- This is the swinging rear leaf of a webcam clip. It braces against a monitor's back; opened out, it is the camera's foot on a table or tripod.
- Datum: its hinge axis, with the leaf lying forward, folded shut.
- Hinge: straddles a knuckle 18.4 mm wide and 8.4 mm across. The 3.4 mm bolt has a 6.2 mm head seated 15.2 mm from centre, over a 6 mm spring giving 107 N; an M2.5 nut starts 12.2 mm on the other side. Caps close the ends at ±19.5 mm.
- Folded, the other leaf's face lies 6.7 mm below the axis, and its padded lip stands 44.8 mm ahead. Two rubber pads stand 0.8 mm above that face, from 23.1 to 44.1 mm ahead.
- Carries a knurled brass tripod insert, 9 mm across and 12 mm long, with a groove 1.5 mm wide and 0.7 mm deep that starts 6.5 mm below its top, and round it a 34.5 x 26 x 1 mm rubber pad, both centred 24.4 mm ahead.
- Carries a 32 x 10 x 8 mm steel weight as near the hinge as possible, and a 31 x 9.5 x 1.5 mm pad for the monitor near the tip.
- 200,000 a year, indoors.

Four things share one small foot, so I make it a hollow ABS box, moulded round the insert, with a slide for each ear.

- It ends 43.8 mm from the axis, 1 mm short of the lip. It is 14 mm thick, which gives the insert its length.
- Walls and roof are 2 mm. The insert sits in a 13 mm boss, tied to the walls by 1.2 mm ribs that spread the tripod's twist.
- The weight fits between the hinge end and the boss, centred 12.3 mm from the axis.
- Five ribs at 7 mm spacing carry the monitor pad across the open underside. The pad stands 1.5 mm below the leaf and meets the other leaf's pads, so the leaf comes to rest 3.9° short of shut.
- The foot pad lies in a 0.3 mm recess that locates it. The brass stands 0.7 mm above the recess floor, so the 1 mm pad is squeezed 0.3 mm before metal bears on the tripod.
- Bolt head and spring pass through one ear. The nut wedges in a tapered hexagon in the other, so the ears do not bend.

CAD program (FreeCAD, mm):

```python
"""Lower leaf."""

import math

import FreeCAD as App
import Part
from FreeCAD import Vector

KNUCKLE_R = 4.2
KNUCKLE_W = 18.4
HINGE_W = 39
BORE = 3.6
SOCKET_D = 6.4
EAR_PLAY = 0.3
NUT_AF, NUT_H, NUT_X = 5, 2, 12.2  # ISO 4032 M2.5
CLIP_W = 43.4
CLIP_R = 5.5
LEAF_T = 6.2
RISE = 8.7
LIP_PAD = (31, 9.5, 1.5)
FOOT_Y, FOOT_L, FOOT_TOP, FOOT_BEVEL = 24.4, 38.8, 7.3, 1.8
FOOT_PAD = (34.5, 26, 1)
PAD_SINK = 0.3
INSERT_D = 9
INSERT_L = 12
INSERT_PROUD = 0.7
GROOVE_AT, GROOVE_W, GROOVE_DEEP = 6.5, 1.5, 0.7
CLIP_WALL, RIB_T, DRAFT = 2, 1.2, 0.6
JAW_PAD_Y = 38.4
JAW_RIBS = 5
LEAF_FACE = LEAF_T - KNUCKLE_R
FOOT_DROP = RISE - LEAF_FACE
FOOT_ROOF = FOOT_TOP - PAD_SINK - CLIP_WALL

ORIGIN = Vector(0, 0, 0)
X, Y, Z = Vector(1, 0, 0), Vector(0, 1, 0), Vector(0, 0, 1)


def turned(*points):
    """A solid of revolution about z from (radius, z) corners."""
    corners = [Vector(r, 0, z) for r, z in points]
    return Part.Face(Part.makePolygon(corners + corners[:1])).revolve(ORIGIN, Z, 360)


def frustum(width, length, height, more_width, more_length):
    """A block that stands centred on z = 0, and whose width and length grow toward its top."""
    top_width, top_length = width + more_width, length + more_length
    block = Part.makeWedge(
        -width / 2, 0, -length / 2, -top_length / 2, -top_width / 2,
        width / 2, height, length / 2, top_length / 2, top_width / 2,
    )
    return block.rotated(ORIGIN, X, 90)


def rounded(width, length, radius, height):
    """A block with round corners that stands centred on z = 0, and narrows upward with draft."""
    narrower = spread(height)
    x, y = width / 2 - radius, length / 2 - radius
    along = frustum(width, 2 * y, height, -narrower, 0)
    parts = [frustum(2 * x, length, height, 0, -narrower)]
    for k, (i, j) in enumerate(((1, 1), (-1, 1), (-1, -1), (1, -1))):
        corner = Part.makeCone(radius, radius - narrower / 2, height, ORIGIN, Z, 90)
        parts.append(corner.rotated(ORIGIN, Z, 90 * k).translated(Vector(i * x, j * y, 0)))
    return along.multiFuse(parts).removeSplitter()


def spread(height, angle=DRAFT):
    """What draft on both sides adds to a width over a height."""
    return 2 * height * math.tan(math.radians(angle))


def ears(toward, thick, reach):
    """Two ears on arms that run toward +y (1) or -y (-1); their inner faces have draft both ways."""
    under = KNUCKLE_R - thick
    x = -HINGE_W / 2
    top = Vector(x, 0, KNUCKLE_R)
    heel = Vector(x, toward * math.sqrt(KNUCKLE_R**2 - under**2), under)
    outline = Part.Wire([
        *Part.makePolygon([
            top, Vector(x, toward * reach, KNUCKLE_R), Vector(x, toward * reach, under), heel,
        ]).Edges,
        Part.Arc(heel, Vector(x, -toward * KNUCKLE_R, 0), top).toShape(),
    ])
    arms = Part.Face(outline).extrude(Vector(HINGE_W, 0, 0))
    middle = EAR_PLAY / 2
    waist = (KNUCKLE_W + EAR_PLAY) / 2
    mouth = waist + spread(KNUCKLE_R, 0.5) / 2
    corners = [
        Vector(x, -2 * reach, z)
        for x, z in (
            (middle - mouth, -KNUCKLE_R), (middle + mouth, -KNUCKLE_R), (middle + waist, 0),
            (middle + mouth, KNUCKLE_R), (middle - mouth, KNUCKLE_R), (middle - waist, 0),
        )
    ]
    gap = Part.Face(Part.makePolygon(corners + corners[:1])).extrude(Vector(0, 4 * reach, 0))
    return arms.cut(gap)


def sockets():
    """The bolt's way through a pair of ears. Its head runs in the ear at +x, through which its spring pushes the knuckle
    onto the ear at -x; so no ear has to bend. The nut is drawn into a tapered hexagon there, and has no play."""
    way = Part.makeCylinder(BORE / 2, HINGE_W, Vector(-HINGE_W / 2, 0, 0), X)
    for k, floor in ((1, 0), (-1, NUT_X + NUT_H)):
        depth = HINGE_W / 2 - floor
        way = way.fuse(Part.makeCone(
            SOCKET_D / 2, SOCKET_D / 2 - spread(depth) / 2, depth,
            Vector(k * HINGE_W / 2, 0, 0), Vector(-k, 0, 0),
        ))
    # Each pair of flats is a slab
    taper = spread(NUT_H, 4)
    slab = frustum(NUT_AF - 0.1 + taper, 2 * NUT_AF, NUT_H, -taper, 0)
    nut = slab.common(slab.rotated(ORIGIN, Z, 60)).common(slab.rotated(ORIGIN, Z, 120))
    nut = nut.rotated(ORIGIN, Y, 90).translated(Vector(-NUT_X - NUT_H, 0, 0))
    return way.fuse(nut).removeSplitter()


def insert_blank():
    """The insert before drilling; the plastic keys into its groove and knurl."""
    r = INSERT_D / 2
    return turned((0, 0), (r, 0), (r, -GROOVE_AT), (r - GROOVE_DEEP, -GROOVE_AT), (r - GROOVE_DEEP, -GROOVE_AT - GROOVE_W),
                  (r, -GROOVE_AT - GROOVE_W), (r, -INSERT_L), (0, -INSERT_L))


FOOT = Vector(0, FOOT_Y, FOOT_TOP - PAD_SINK)
INSERT = Vector(0, FOOT_Y, FOOT.z + INSERT_PROUD)  # a tripod's screw squeezes the pad until the brass bears

boss_end = INSERT.z - INSERT_L
upper = rounded(CLIP_W, FOOT_L, CLIP_R, FOOT_TOP)
lower = rounded(CLIP_W, FOOT_L, CLIP_R, FOOT_DROP).rotated(ORIGIN, X, 180)
body = upper.fuse(lower).removeSplitter().translated(Vector(0, FOOT_Y, 0))
body = body.makeChamfer(FOOT_BEVEL, max(body.Faces, key=lambda f: f.CenterOfMass.z).Edges)
body = body.makeFillet(0.6, min(body.Faces, key=lambda f: f.CenterOfMass.z).Edges)

# Hollow, with a ribbed boss, room behind it for the weight, and ribs that bear the jaw's pad
body = body.cut(
    rounded(CLIP_W - 2 * CLIP_WALL, FOOT_L - 2 * CLIP_WALL, CLIP_R - CLIP_WALL, FOOT_DROP + FOOT_ROOF)
    .translated(Vector(0, FOOT_Y, -FOOT_DROP))
)

# The boss and the ribs are drawn at their lower ends, and widen toward their roots
root = FOOT_TOP - CLIP_WALL
boss_h = root - boss_end
wider = spread(boss_h)
boss_r = INSERT_D / 2 + CLIP_WALL
boss = Part.makeCone(boss_r, boss_r + wider / 2, boss_h, Vector(0, FOOT_Y, boss_end))
cross_rib = frustum(CLIP_W - CLIP_WALL, RIB_T, boss_h, wider, wider).translated(Vector(0, FOOT_Y, boss_end))
back_rib_l = (FOOT_L - CLIP_WALL) / 2
back_rib = frustum(RIB_T, back_rib_l, boss_h, wider, wider).translated(
    Vector(0, FOOT_Y + back_rib_l / 2, boss_end)
)
body = body.fuse(boss.multiFuse([cross_rib, back_rib]).removeSplitter()).removeSplitter()

jaw_rib_h = FOOT_DROP + root
wider = spread(jaw_rib_h)
jaw_rib = frustum(RIB_T, LIP_PAD[1] - 1, jaw_rib_h, wider, wider)
pitch = (LIP_PAD[0] - 3) / (JAW_RIBS - 1)
body = body.multiFuse([
    jaw_rib.translated(Vector((i - (JAW_RIBS - 1) / 2) * pitch, JAW_PAD_Y - 0.5, -FOOT_DROP))
    for i in range(JAW_RIBS)
]).removeSplitter()

body = body.fuse(ears(1, 5, FOOT_Y - FOOT_L / 2 + 1.8)).removeSplitter().cut(sockets())

pad_w, pad_l = FOOT_PAD[0] + 0.3, FOOT_PAD[1] + 0.3
pad = Part.makeBox(pad_w, pad_l, PAD_SINK, FOOT - Vector(pad_w / 2, pad_l / 2, 0))
upright = [e for e in pad.Edges if abs(e.Vertexes[0].Z - e.Vertexes[1].Z) > PAD_SINK / 2]
body = body.cut(pad.makeFillet(2.1, upright))

result = body.cut(insert_blank().translated(INSERT)).removeSplitter()
Part.show(result)
```
